A sliding ABS stem in a focus drive needs steady drag and must be held up against its guides. Your part sits between the stem and a coil spring.

Taking the stem's flat underside as zero and measuring away from it, a round guide bore runs from 0.5 to 4.5 mm. It is 3.4 mm across at its far end and slightly wider toward the stem. The spring is 3.2 mm outside and 2.2 mm inside, and presses with 7.4 N. Its near end should sit 2 mm from the stem, and a screw's tip backs its far end at 5.5 mm. Your part and the spring go in through the screw's M4 thread. The screw may be turned in until the spring is solid, at no less than 2.5 mm long.

The stem's flat is 4.9 mm wide and slides 11 mm back and forth. The spring must not wander sideways onto the bore. 200,000 are needed a year.

Acetal slides well on ABS without scoring it, and at this size it is a simple moulding.

The body is 3.2 mm across, 0.2 mm less than the narrow end of the bore, and 2 mm high, which sets the spring where it is wanted. The M4 thread that it goes in through can be as tight as 3.24 mm inside, so the body must not be moulded over 3.2 mm. A 0.3 mm chamfer round the sliding face keeps its edge from digging into the stem. The face left is 2.6 mm across, so 7.4 N gives 7.4 / 5.3 = 1.4 MPa.

A 2 mm spigot, 1.5 mm long, stands inside the spring and holds it to within 0.1 mm of the pad's middle. That does not keep the spring off the bore: the pad can itself shift at least 0.1 mm, which makes 0.2 mm or a little more, and the spring has only 0.1 mm of room at the narrow end. A wider pad would not pass the thread, so the designer of the piece with the bore is asked to open it to 4 mm across from 1.5 mm off the stem to its far end, which gives the spring 0.4 mm all round and still guides the pad over 1 mm. The step then lies 0.5 mm short of the spring, which cannot catch on it as the pad wears. The pad fits the opened bore with no change of its own; in the 3.4 mm bore the spring could rub. The spigot is shorter than the solid spring, so the screw can close the coils without touching it. The mould is gated on the spigot's tip, which leaves the sliding face clean.

CAD program (CadQuery, mm):

```python
"""Pad. It slides on the stem's flat; its spigot stands in the spring."""

import cadquery as cq

PLAY = 0.2
PAD_H = 2
SPRING_D = 3.2
SPRING_WIRE = 0.5

r, spigot_r = SPRING_D / 2, (SPRING_D - PLAY) / 2 - SPRING_WIRE

result = (
    cq.Workplane("XZ")
    .polyline(
        [
            (0, 0),
            (r - 0.3, 0),
            (r, 0.3),
            (r, PAD_H),
            (spigot_r, PAD_H),
            (spigot_r, PAD_H + 1.5),
            (0, PAD_H + 1.5),
        ]
    )
    .close()
    .revolve(360, (0, 0, 0), (0, 1, 0))
)
```
